- Folding arm of a toy quadcopter, for a rotor that turns anticlockwise; 100,000 a year.
- Datum: rotor axis; x outward, heights from the floor, mm.
- Hinge: Ø4.4 post at x −35, in a Ø6.4 stub up to z 24.3; free height z 22.4–31.9; the body's opening lets the arm swing 110° between two jambs that stop it, each 5.07 from the hinge's axis.
- Detent: sprung nose, radius 0.25, z 26.6–31.8, free end 3.95 from the hinge. It points at the hinge from 158° when open, 268° when folded, and must hold both.
- Motor: Ø7 × 20 along x, axis z 27.2, front x −8.9; 1.9 W of heat. Its pinion meshes with a Ø15.3 crown gear below z 25.9. Leads leave the root between 205° and 283°.
- Shaft bushes: Ø3, 2.5 long, flanges on z 25.9 and 35.3; lift 0.5 N.
- Cover: meets at z 23.6; 1.4 screws at x −9.3, y ±5.5.
- Guard: slides on from below; slot 6.5 × 1.4 from x 10.15, neck 4.1; catch 2.8 wide, hooks at z 29.

Gear depth decides this part: motor and shaft must sit in the same piece. So the arm is one ABS moulding, open below, with two saddles whose crowns set the motor's height and a tower for both bushes, pressed in by 0.04 mm. Four ribs carry the tower. The motor is laid in behind its place and slides forward into mesh.

The section is a channel 10 mm wide. Lift bends it by 0.49 × 35 = 17 N mm; its two 1.1 mm walls alone would see less than 1 MPa. Five vents over the motor let the rotor's air in.

The root is a hollow barrel, so the leads pass round the post, and three ribs centre it with 0.1 mm of play all round. The open notch has a steep 62° flank, set 2.5° ahead so that the detent still presses when the play is taken up. The folded one has a gentle 20°. On the pod's outer end a T-rail with a ledge takes the guard.

CAD program (build123d, mm):

```python
"""Arm CCW."""

import functools
import math
from build123d import *

WALL = 1.0
DRAFT = 2.5  # only the default of drafted(); this arm's outer walls have ARM_DRAFT
RIB_DRAFT = 0.6
CORNER_R = WALL / 2
SMALL_PILOT = 1.1
ARM_LENGTH, ARM_SWEEP, FOLD = 35, 22, 110
SHOULDER_R = 7.8
POST_D = 4.4
ARM_SEAM = 23.6
ARM_TOP = 31.8
ARM_HALF = 5
ARM_DRAFT = 2.2
POD_R = 9.1
ARM_WALL = 1.1
ARM_CREASE = 29.4
TOWER_D, TOWER_BOTTOM, TOWER_TOP = 5, 25.9, 35.3
VENTS, VENT_FIRST, VENT_PITCH = 5, -13.5, 3
ARM_SCREW = (-9.3, 5.5)
EAR_D = 3.8
RAIL_IN, RAIL_OUT, RAIL_NECK, RAIL_HALF, RAIL_TOP = 10.2, 11.5, 2, 3.2, 30.8  # the T-rail inside the guard's shoe
RAIL_LEDGE, RAIL_LEAD_IN = 29, 0.4
NOTCH_R, NOTCH_HOLD, NOTCH_RAMP = 3.9, 62, 20  # the notches' floor; the flank that keeps an arm open, and the one that keeps it folded
NOTCH_LEAD = 2.5  # degrees by which the open notch is set ahead, so that the detent still presses when the pivot's play is taken up
DETENT_PRELOAD = 0.25
DETENT_TIP, DETENT_TIP_R = NOTCH_R + 0.05, 0.25  # its nose when free, from the hinge
LEAD_WINDOW = (205, 283, 26.5)  # in the arm's root: from and to which angle, and how high
PIVOT_PLAY, PIVOT_GUIDES = 0.2, (55, 156, 278)  # along and across; the angles of the ribs that centre the root on its post
MOTOR_D = 7
MOTOR_LENGTH = 20
MOTOR_FACE = -8.9
MOTOR_Z = 27.2
SADDLES, MOTOR_SEAT, MOTOR_SLIDE = (-12, -27), MOTOR_D - 0.04, 2.4
SEAT_Z = MOTOR_Z + (MOTOR_D - MOTOR_SEAT) / 2  # the saddles' crown sets the depth of the mesh, and the cover presses the can on it
BUSH_D = 3
BUSH_SEAT = 2.8
CATCH_HALF = 1.4
BARB = 0.6
tan = lambda degrees: math.tan(math.radians(degrees))
polar = lambda r, degrees: (r * math.cos(math.radians(degrees)), r * math.sin(math.radians(degrees)))
both_sides = lambda half: [*half, *((-x, y) for x, y in reversed(half))]


def outline(points):
    with BuildSketch() as sketch:
        with BuildLine():
            Polyline(*points, close=True)
        make_face()
    return sketch.sketch


def drafted(plan, z0, z1, draft=DRAFT):
    """The plan at z0, carried up or down to z1 and narrowing by the draft."""
    with BuildPart() as part:
        extrude(plan, amount=abs(z1 - z0), dir=(0, 0, 1), taper=draft)
    return Pos(0, 0, z0) * (part.part if part.part.center().Z * (z1 - z0) > 0 else part.part.mirror(Plane.XY))


def rib(x0, x1, y0, y1, z0, z1, draft=RIB_DRAFT):
    return drafted(outline([(x0, y0), (x1, y0), (x1, y1), (x0, y1)]), z0, z1, draft)


def block(x0, x1, y0, y1, z0, z1):
    return Solid.make_box(abs(x1 - x0), abs(y1 - y0), abs(z1 - z0), Plane((min(x0, x1), min(y0, y1), min(z0, z1))))


def peg(x, y, d, z0, z1, draft=RIB_DRAFT):
    """A boss or core pin that is d across at z0."""
    foot, high = Plane((x, y, z0), z_dir=(0, 0, z1 - z0)), abs(z1 - z0)
    return Solid.make_cone(d / 2, d / 2 - high * tan(draft), high, foot) if draft else Solid.make_cylinder(d / 2, high, foot)


def turned(points):
    """A half section (r, z) revolved about z."""
    return Solid.revolve(Face(Wire.make_polygon([(r, 0, z) for r, z in points])), 360, Axis.Z)


def chamfered(shape, end, size):
    """With a lead-in round its lowest (0) or highest (-1) face."""
    return shape.chamfer(size, None, shape.edges().group_by(Axis.Z)[end])


def rounded(shape, end, radius=CORNER_R):
    """With a radius round its lowest (0) or highest (-1) face."""
    return shape.fillet(radius, shape.faces().sort_by(Axis.Z)[end].edges())


def rooted(shape, level, radius=CORNER_R):
    """A rib or boss with a radius round its foot, where it stands on a floor or hangs from a ceiling at that level."""
    box = shape.bounding_box()
    back = level - math.copysign(WALL, box.center().Z - level)
    plate = block(box.min.X - 2, box.max.X + 2, box.min.Y - 2, box.max.Y + 2, back, level)
    whole = plate + shape
    floor = whole.faces().filter_by(Plane.XY).filter_by_position(Axis.Z, level - 0.01, level + 0.01)
    return whole.fillet(radius, [e for e in floor.edges() if abs(e.center().X - box.center().X) < box.size.X / 2 + 1 and abs(e.center().Y - box.center().Y) < box.size.Y / 2 + 1]) - plate


def arm_plan(wall=0.0):
    with BuildSketch() as plan:
        Circle(POD_R - wall)
        with Locations((-ARM_LENGTH / 2, 0)):
            SlotCenterToCenter(ARM_LENGTH, 2 * (ARM_HALF - wall))
        if not wall:
            with Locations(*[(ARM_SCREW[0], s * ARM_SCREW[1]) for s in (-1, 1)]):
                Circle(EAR_D / 2)
    return plan.sketch


def notch(flank, other, side):
    """A notch in the arm's root, along +x. The detent's nose rests on the flank on that side of y, lifted by its preload, and so presses the arm on its stop."""
    touch = Vector(DETENT_TIP + DETENT_TIP_R + DETENT_PRELOAD, 0) + polar(DETENT_TIP_R, 180 - flank)
    foot, depth = touch.Y - (touch.X - NOTCH_R) / tan(flank), ARM_HALF + 0.3 - NOTCH_R
    corners = [(NOTCH_R, foot), (NOTCH_R + depth, foot + depth / tan(flank)), (NOTCH_R + depth, foot - 0.4 - depth / tan(other)), (NOTCH_R, foot - 0.4)]
    return drafted(outline([(x, side * y) for x, y in corners]), ARM_TOP, ARM_SEAM, RIB_DRAFT)


@functools.cache
def arm_skin():
    with BuildPart() as skin:
        add(drafted(arm_plan(0.001), ARM_SEAM, ARM_TOP, ARM_DRAFT))
        fillet(skin.edges().group_by(Axis.Z)[-1], 0.9)
        # A crease along each flank
        flank = ARM_HALF - (ARM_CREASE - ARM_SEAM) * tan(ARM_DRAFT) - 0.15
        crease = drafted(outline([(SHOULDER_R - ARM_LENGTH, flank), (ARM_SCREW[0] - 2.4, flank), (ARM_SCREW[0] - 2.4, POD_R), (SHOULDER_R - ARM_LENGTH, POD_R)]), ARM_CREASE, ARM_TOP, -ARM_DRAFT)
        add([crease, crease.mirror(Plane.XZ)], mode=Mode.SUBTRACT)
        add([peg(ARM_SCREW[0], s * ARM_SCREW[1], EAR_D, ARM_SEAM, ARM_TOP - 1.6, 1) for s in (-1, 1)])
        # The guard's rail is a seat that grips, and has no draft; its catch springs over the ledge
        add(block(POD_R - 1, RAIL_IN + RAIL_LEAD_IN, -RAIL_NECK, RAIL_NECK, ARM_SEAM, RAIL_TOP))
        add(chamfered(block(RAIL_IN, RAIL_OUT, -RAIL_HALF, RAIL_HALF, ARM_SEAM, RAIL_TOP), 0, RAIL_LEAD_IN))
        add(block(RAIL_OUT - BARB - 0.1, RAIL_OUT, -CATCH_HALF - 0.15, CATCH_HALF + 0.15, RAIL_LEDGE, RAIL_TOP), mode=Mode.SUBTRACT)
        add(chamfered(peg(0, 0, TOWER_D, ARM_TOP, TOWER_TOP), -1, 0.35))
        for angle, cut in ((180 - ARM_SWEEP - NOTCH_LEAD, notch(NOTCH_HOLD, 45, 1)), (180 - ARM_SWEEP + FOLD, notch(NOTCH_RAMP, NOTCH_HOLD, -1))):  # open and folded
            add(Pos(-ARM_LENGTH, 0) * Rot(0, 0, angle) * cut, mode=Mode.SUBTRACT)
    return skin.part


@functools.cache
def make_arm_ccw():
    ceiling, rear = ARM_TOP - WALL, MOTOR_FACE - MOTOR_LENGTH
    with BuildPart() as arm:
        add(arm_skin())
        # Gear room, motor channel with an air gap each side of the can, and root barrel
        add(rounded(peg(0, 0, 2 * (POD_R - WALL), ARM_SEAM, ceiling, ARM_DRAFT), -1), mode=Mode.SUBTRACT)
        channel = rounded(rib(rear - MOTOR_SLIDE - 1.2, 0, ARM_WALL - ARM_HALF, ARM_HALF - ARM_WALL, ARM_SEAM, ceiling, ARM_DRAFT), -1, WALL)
        add(channel & rib(-ARM_LENGTH, MOTOR_FACE + 0.1, -POD_R, POD_R, ARM_SEAM, ARM_TOP), mode=Mode.SUBTRACT)
        add([rounded(room, -1) for room in (peg(-ARM_LENGTH, 0, 6.9, ARM_SEAM, ceiling, ARM_DRAFT), rib(-ARM_LENGTH, rear, -3.3, 3.3, ARM_SEAM, ceiling, ARM_DRAFT))], mode=Mode.SUBTRACT)
        first, last, lintel = LEAD_WINDOW
        window = outline([(0, 0), polar(8, first), polar(8, (first + last) / 2), polar(8, last)])
        add(Pos(-ARM_LENGTH, 0) * drafted(window, ARM_SEAM, lintel, ARM_DRAFT), mode=Mode.SUBTRACT)
        # Three ribs that centre the root on its post until the shell is closed, and back the notches
        guide = rib(POST_D / 2 - 0.1, ARM_HALF, -0.55, 0.55, ceiling + 0.3, lintel)
        add([Pos(-ARM_LENGTH, 0) * Rot(0, 0, angle) * guide & arm_skin() for angle in PIVOT_GUIDES])
        bore, flare = (POST_D + PIVOT_PLAY) / 2, (ARM_TOP - 0.3 - ARM_SEAM) * tan(RIB_DRAFT)
        add(Pos(-ARM_LENGTH, 0) * turned([(0, ARM_SEAM), (bore + flare, ARM_SEAM), (bore, ARM_TOP - 0.3), (bore + 0.3, ARM_TOP), (0, ARM_TOP)]), mode=Mode.SUBTRACT)
        # Motor seat: two saddles, and a front wall with a slot for the pinion; the motor slides forward into mesh
        for x in SADDLES:
            add(rib(x - 0.6, x + 0.6, -ARM_HALF + 0.6, ARM_HALF - 0.6, ceiling + 0.3, MOTOR_Z - 0.5))
        with BuildSketch(Plane.YZ.offset(SADDLES[1] - 1)):
            with Locations((0, SEAT_Z)):
                Circle(MOTOR_SEAT / 2)
                Polygon(*both_sides([(MOTOR_SEAT / 2 + 0.1, -3.6), (MOTOR_SEAT / 2, 0)]), align=None)
        extrude(amount=SADDLES[0] - SADDLES[1] + 2, mode=Mode.SUBTRACT)
        add(rib(MOTOR_FACE - 1, -POD_R + 3, -2.4, 2.4, ARM_SEAM, MOTOR_Z + 2.3), mode=Mode.SUBTRACT)
        # Tower on four ribs, with a seat for a bush at each end
        add(rooted(peg(0, 0, TOWER_D + 0.1, ceiling, TOWER_BOTTOM), ceiling))
        spoke = rooted(rib(2, POD_R - 0.75, -0.62, 0.62, ceiling + 0.3, TOWER_BOTTOM + 1), ceiling) & peg(0, 0, 2 * POD_R - 1.3, ARM_SEAM, ARM_TOP, 0)
        add([Rot(0, 0, angle) * spoke for angle in (-120, -35, 35, 120)])
        r = BUSH_D / 2 - 0.02
        seat = lambda end, way: [(0, end), (r + 0.15, end), (r, end + 0.3 * way), (r, end + BUSH_SEAT * way)]
        add(turned([*seat(TOWER_BOTTOM, 1), (r - 0.15, TOWER_BOTTOM + BUSH_SEAT), (r - 0.2, TOWER_TOP - BUSH_SEAT), *seat(TOWER_TOP, -1)[::-1]]), mode=Mode.SUBTRACT)
        # Vents over the motor, and pilot holes
        with BuildSketch(Plane.XY.offset(ceiling)):
            with Locations(*[(VENT_FIRST - k * VENT_PITCH, 0) for k in range(VENTS)]):
                RectangleRounded(1.4, 5, 0.4)
        extrude(amount=WALL, mode=Mode.SUBTRACT)
        add([peg(ARM_SCREW[0], s * ARM_SCREW[1], SMALL_PILOT + 0.04, ARM_SEAM, ARM_SEAM + 5.4) for s in (-1, 1)], mode=Mode.SUBTRACT)
    return arm.part


result = make_arm_ccw()
```
